Background: trigger plugs are pushed onto pairs of flat brass tabs on a power module. Something has to stand the tabs on the earthed copper base and insulate them from it. Measure from the midpoint between two pegs, on the base's surface.

- Pegs: 2.5 mm diameter, 1 mm high, 7.5 mm apart along x. The part is glued down over them.
- Tabs: at x ±2.5, each 0.8 mm thick in x and 2.8 mm wide in y, lower ends 2.9 mm above the base. They must stay upright until resin is cast round them higher up.
- Push: 53 N on each tab.
- Room: housing walls at x −6.3, y +2.7 and y −3.2; bare wires cross the tabs, with undersides 6.65 mm above the base. Just past the tabs they wear soft silicone sleeves, with undersides 6.4 mm above it.
- The tool opens in a straight line.
- 100,000 a year.

Holding two tabs upright and exactly 5 mm apart is easiest if the plastic is moulded round them. Glass-filled flame-retardant PBT insulates and stays stiff, and the quantity pays for a tool.

The block is 12 × 4.4 mm and 6.4 mm high, which leaves 0.25 mm under the bare wires and just touches their sleeves, which are soft enough to give. Its sides have 1 degree of draft. It grips the lowest 3.5 mm of each tab.

A plug's 53 N bears on the tab's end, 2.8 × 0.8 mm, at about 24 MPa, and passes through the block to the base.

One slot underneath takes both pegs. It is 2.7 mm wide, 10.2 long and 1.2 deep, so there is 0.1 mm of play round the pegs and 0.2 mm above them for glue. Above the slot, 1.7 mm of plastic still separates the tabs from the metal. Slot and tabs all lie along the mould's opening, so no side action is needed.

The part in FreeCAD (millimetres):

```python
"""Tab holder. Moulded round a pair of tabs, which it insulates from the base; its slot sits on two pegs."""

import math

import FreeCAD as App
import Part
from FreeCAD import Vector

BASE_T = 3
BOW = 0.1
PEG_D, PEG_H, PEG_PITCH, PEG_PLAY = 2.5, 1, 7.5, 0.1  # half-sheared, two under each tab holder
BASE_Z = BASE_T + BOW  # top of the copper base, from the same zero as TAB_Z
DRAFT = 1
TAB_W = 2.8
TAB_T = 0.8
TAB_PITCH = 5
TAB_Z = 6
HOLDER_L, HOLDER_W, HOLDER_H, HOLDER_R = 12, 4.4, 6.4, 1


def rounded_rectangle(length, width, radius, z):
    x, y = length / 2, width / 2
    a, b = x - radius, y - radius
    m = radius * math.sqrt(0.5)
    return Part.Wire([
        Part.makeLine(Vector(-a, -y, z), Vector(a, -y, z)),
        Part.Arc(Vector(a, -y, z), Vector(a + m, -b - m, z), Vector(x, -b, z)).toShape(),
        Part.makeLine(Vector(x, -b, z), Vector(x, b, z)),
        Part.Arc(Vector(x, b, z), Vector(a + m, b + m, z), Vector(a, y, z)).toShape(),
        Part.makeLine(Vector(a, y, z), Vector(-a, y, z)),
        Part.Arc(Vector(-a, y, z), Vector(-a - m, b + m, z), Vector(-x, b, z)).toShape(),
        Part.makeLine(Vector(-x, b, z), Vector(-x, -b, z)),
        Part.Arc(Vector(-x, -b, z), Vector(-a - m, -b - m, z), Vector(-a, -y, z)).toShape(),
    ])


def slot(pitch, diameter, z):
    x, r = pitch / 2, diameter / 2
    return Part.Wire([
        Part.makeLine(Vector(-x, -r, z), Vector(x, -r, z)),
        Part.Arc(Vector(x, -r, z), Vector(x + r, 0, z), Vector(x, r, z)).toShape(),
        Part.makeLine(Vector(x, r, z), Vector(-x, r, z)),
        Part.Arc(Vector(-x, r, z), Vector(-x - r, 0, z), Vector(-x, -r, z)).toShape(),
    ])


inset = HOLDER_H * math.tan(math.radians(DRAFT))
holder = Part.makeLoft([
    rounded_rectangle(HOLDER_L, HOLDER_W, HOLDER_R, 0),
    rounded_rectangle(HOLDER_L - 2 * inset, HOLDER_W - 2 * inset, HOLDER_R - inset, HOLDER_H),
], True, True)

slot_h = 1.2 * PEG_H
slot_d = PEG_D + 2 * PEG_PLAY
inset = slot_h * math.tan(math.radians(DRAFT))
holder = holder.cut(Part.makeLoft([
    slot(PEG_PITCH, slot_d, 0),
    slot(PEG_PITCH, slot_d - 2 * inset, slot_h),
], True, True))

for x in (-TAB_PITCH / 2, TAB_PITCH / 2):
    corner = Vector(x - TAB_T / 2, -TAB_W / 2, TAB_Z - BASE_Z)
    holder = holder.cut(Part.makeBox(TAB_T, TAB_W, HOLDER_H, corner))

result = holder
Part.show(result)
```
